An energy chain feeds a travelling robot, and its lower run lies in two trays, end to end on a steel deck. Design the shorter tray.

Datum: the M3 screw in the deck at the joint between the trays; u runs along the track away from the other tray, v across it.

- The other tray ends 1.7 mm before the datum. Its outer sides stand at v = ±46 mm, 14 mm high, and its floor is 2 mm above the deck. The chain must pass the joint without a step.
- The chain spans v = -38 to +30 mm. Between its side plates, from v = -32 to +24 mm, its underside is 1.8 mm higher. With the robot at this end of its travel, the lower run reaches about u = 278 mm before it turns up. The links bend upward there, but not downward.
- The deck has M3 threads at u = 118 and 140 mm, v = -10 and +20 mm. It ends at u = 225 mm and at v = -50 mm.
- The chain is laid down on the tray and lifted off again as the robot travels; its weight is the only load.
- 300 a year, indoors, in full view.

The chain needs a smooth floor 2 mm above the deck, so 2 mm sheet laid straight on the deck gives the height by itself. Stainless steel 304 suits it, as a chain laid down and lifted at every stroke would wear through paint.

The blank is cut by laser and folded up along both edges. The sides are 92 mm apart outside and 14 mm high, in line with the next tray, and clear the chain by 6 mm on one side and 14 mm on the other.

The tray starts 1.7 mm from the joint screw. With the other tray it leaves a 3.4 mm slot for the screw, whose 5.7 mm button head laps each end by about 1.1 mm. One screw thus holds both. The tray is 171 mm long and reaches past the last deck threads. At the end of the travel the chain's lower run juts about 105 mm beyond it, and carries itself there, as its links don't bend downward.

Its four 3.4 mm holes lie between the chain's side plates, where a 1.65 mm high button head still passes under the chain.

The part in build123d (millimetres):

```python
"""Short tray. The joint screw, the brief's datum, stands at x = -218, y = -770; u runs toward -y, v toward +x, and z = 0 is the deck."""

from build123d import *

X, Y, Z = Vector(1, 0, 0), Vector(0, 1, 0), Vector(0, 0, 1)
CLEAR = {2.5: 2.9, 3: 3.4, 4: 4.5, 5: 5.5, 6: 6.6, 8: 9}
SHEET = 2
TRAY_X, TRAY_W, TRAY_LIP, TRAY_JOINT = -218, 92, 14, -770  # one screw in the joint holds the ends of both trays
SHORT_TRAY = (-943, TRAY_JOINT - CLEAR[3] / 2)
SHORT_TRAY_SCREWS = [(x, y) for x in (-228, -198) for y in (-910, -888)]


def seat(origin=(0, 0, 0), normal=Z, along=None):
    """A place on a face: its z stands out of the face."""
    return Plane(origin, along or (Y if abs(normal.X) > 0.99 else X), normal).location


def on_z(z, spots, way=1):
    return [seat((x, y, z), Z * way) for x, y in spots]


def prism(face, plane, start, end, taper=0):
    return extrude(plane.offset(start) * face, end - start, dir=plane.z_dir, taper=taper, mode=Mode.PRIVATE)


HANGING = (Align.CENTER, Align.CENTER, Align.MAX)


def drill(places, d, depth):
    with Locations(places):
        Cylinder(d / 2, depth, align=HANGING, mode=Mode.SUBTRACT)


def folded(points, thickness):
    """The section of a bent sheet: its outside runs through the points, anticlockwise; the inner radius is one thickness."""
    outside = [Vector(*p) for p in points]
    normals = [Z.cross(b - a).normalized() * thickness for a, b in zip(outside, outside[1:])]
    inside = [p + a + b for p, a, b in zip(outside, [Vector()] + normals, normals + [Vector()])]
    face = Face(Wire.make_polygon(outside + inside[::-1]))
    for bends, radius in ((inside[1:-1], thickness), (outside[1:-1], 2 * thickness)):
        face = face.fillet_2d(radius, [v for v in face.vertices() if any((Vector(v) - p).length < 0.01 for p in bends)])
    return face


ends = SHORT_TRAY
holes = [(SHORT_TRAY_SCREWS, CLEAR[3])]

left, right = TRAY_X - TRAY_W / 2, TRAY_X + TRAY_W / 2
with BuildPart() as part:
    add(prism(folded([(left, TRAY_LIP), (left, 0), (right, 0), (right, TRAY_LIP)], SHEET), Plane.XZ, -ends[1], -ends[0]))
    for spots, d in holes:
        drill(on_z(SHEET, spots), d, SHEET)

result = part.part
```
